A round pod under each motor of a fishing drone holds a speed controller and signal lamps. This part closes the pod from below and holds the lamps' lens.

Sizes are from the pod's axis and its lower rim.
- The mouth is 42.4 mm across at the rim and 42.1 mm at a ledge 5.1 mm in. Inside the ledge the bore is 38.8 mm.
- Two bosses level with the ledge have M2 threads, at (12, 11) and (-12, -11).
- The lens is 14 x 31 mm with 4 mm corners, centred, its long side along y. It ends flush with the rim. Its flange, 1 mm wider all round, lies inside, 3.9 mm above the rim.
- The joint, the screws and the lens must be tight under 1 m of water.
- The pod is opened for repairs.
- It takes knocks on sand and stones. 8,000 a year.

At 8,000 a year a die casting pays, and aluminium takes knocks and passes heat.

The disc is 42 mm across and 3.9 mm thick, which sets the lens's flange at its height. Two stops rise 1.2 mm at the screws and meet the bosses. They leave a gap of 1.2 mm at the ledge for an O-ring of 1.5 mm cord, so the squeeze is a fifth however hard the screws are turned. A low ring inside keeps the O-ring from slipping inward.

Each stop has a seat for a small O-ring round its screw, since water could follow the thread. Screw heads are countersunk flush.

The lens's window widens toward the outside; this gives the casting its draft and the adhesive a wedge-shaped gap. Grooves 2.1 mm deep in the outer face take out metal and add cooling surface. They leave 1.8 mm of floor and have 3 degrees of draft.

CAD program (build123d, mm):

```python
"""Pod cap. Z is the pod's axis and points up into the pod; the pod's lower rim lies at z = -12.5."""

import math
from functools import cache
from build123d import *

CUT, KEEP = Mode.SUBTRACT, Mode.INTERSECT
DOWN = (0, 0, -1)
BOTH = (1, -1)
SEAL_SEAT = 0.8  # depth of the seat of a 1 mm O-ring round a screw
POD_LOW = -12.5
POD_BORE = 38.4
CAP_D, CAP_TOP, CAP_FLOOR, GLAND_H = 42, -8.6, -10.4, 1.2
CAP_SCREWS = [(s * 12, s * 11) for s in BOTH]
CAP_FIN_PITCH, CAP_FIN_GAP, CAP_DRAFT = 3.2, 1.9, 3
LENS_L = 31
LENS_W = 14
LENS_R = 4


def level(z):
    return Plane.XY.offset(z)


def facing(at, way, across=None):
    """The place whose Z points the given way."""
    return Location(Plane(origin=at, z_dir=way, x_dir=across))


def revolved(profile):
    return Solid.revolve(Face(Wire.make_polygon([(r, 0, z) for r, z in profile])), 360, Axis.Z)


def turned(profile, at=Location(), mode=Mode.ADD):
    """Revolves a list of (radius, height) about the Z of each place."""
    body = revolved(profile)
    add([place * body for place in (at if isinstance(at, list) else [at])], mode=mode)


def posts(spots, start, end, d, draft=0.0, mode=Mode.ADD):
    """Upright posts or holes, d across at the start; they narrow toward the end by the draft."""
    far = d / 2 - abs(end - start) * math.tan(math.radians(draft))
    turned([(0, start), (d / 2, start), (far, end), (0, end)], [Pos(x, y) for x, y in spots], mode)


def countersinks(places, d, head, depth):
    turned([(0, 0.2), (head / 2, 0.2), (head / 2, 0), (d / 2, (d - head) / 2), (d / 2, -depth), (0, -depth)], places, CUT)


GLAND_Z = CAP_TOP + GLAND_H


@cache
def pod_cap_casting():
    with BuildPart() as cap:
        turned([(0, POD_LOW), (CAP_D / 2 - 0.2, POD_LOW), (CAP_D / 2, CAP_TOP - 0.3), (CAP_D / 2 - 0.3, CAP_TOP), (POD_BORE / 2 - 0.2, CAP_TOP), (POD_BORE / 2 - 0.3, GLAND_Z - 0.1),
                (POD_BORE / 2 - 1.3, GLAND_Z - 0.1), (POD_BORE / 2 - 1.4, CAP_TOP), (0, CAP_TOP)])
        with BuildSketch(level(CAP_TOP)):  # stops that set the seals' squeeze
            with Locations(*CAP_SCREWS):
                Circle(3.1)
            Circle(POD_BORE / 2 - 0.3, mode=KEEP)
        extrude(amount=GLAND_H, taper=CAP_DRAFT)
        posts(CAP_SCREWS, GLAND_Z, GLAND_Z - SEAL_SEAT, 4.3, 2, CUT)
        with BuildSketch(level(POD_LOW)):  # between the fins
            with GridLocations(1, CAP_FIN_PITCH, 1, 9):
                Rectangle(CAP_D, CAP_FIN_GAP)
            Circle(CAP_D / 2 - 1.5, mode=KEEP)
            RectangleRounded(LENS_W + 2.6, LENS_L + 8, 2, mode=CUT)
            for x, y in CAP_SCREWS:
                with Locations((x, y + math.copysign(1.8, y))):
                    Rectangle(20, 3 * CAP_FIN_PITCH + 0.4, mode=CUT)
            with Locations(*[(0, s * (LENS_L / 2 + 2.3)) for s in BOTH]):
                SlotOverall(13, CAP_FIN_GAP)
        extrude(amount=CAP_FLOOR - POD_LOW, taper=CAP_DRAFT, mode=CUT)
        posts([(s * 8.7, s * k * CAP_FIN_PITCH) for s in BOTH for k in (3, 4)], POD_LOW, POD_LOW + 0.8, 1.5, 5, CUT)  # the stubs of two grooves beside each screw
        with BuildSketch(level(CAP_TOP)):
            RectangleRounded(LENS_W + 0.1, LENS_L + 0.1, LENS_R)
        extrude(amount=POD_LOW - CAP_TOP, taper=-2, mode=CUT)
    return cap.part


def cap_screw_places():
    return [facing((x, y, POD_LOW), DOWN) for x, y in CAP_SCREWS]


with BuildPart() as cap:
    add(pod_cap_casting())
    countersinks(cap_screw_places(), 2.4, 4.5, 6)

result = cap.part
```
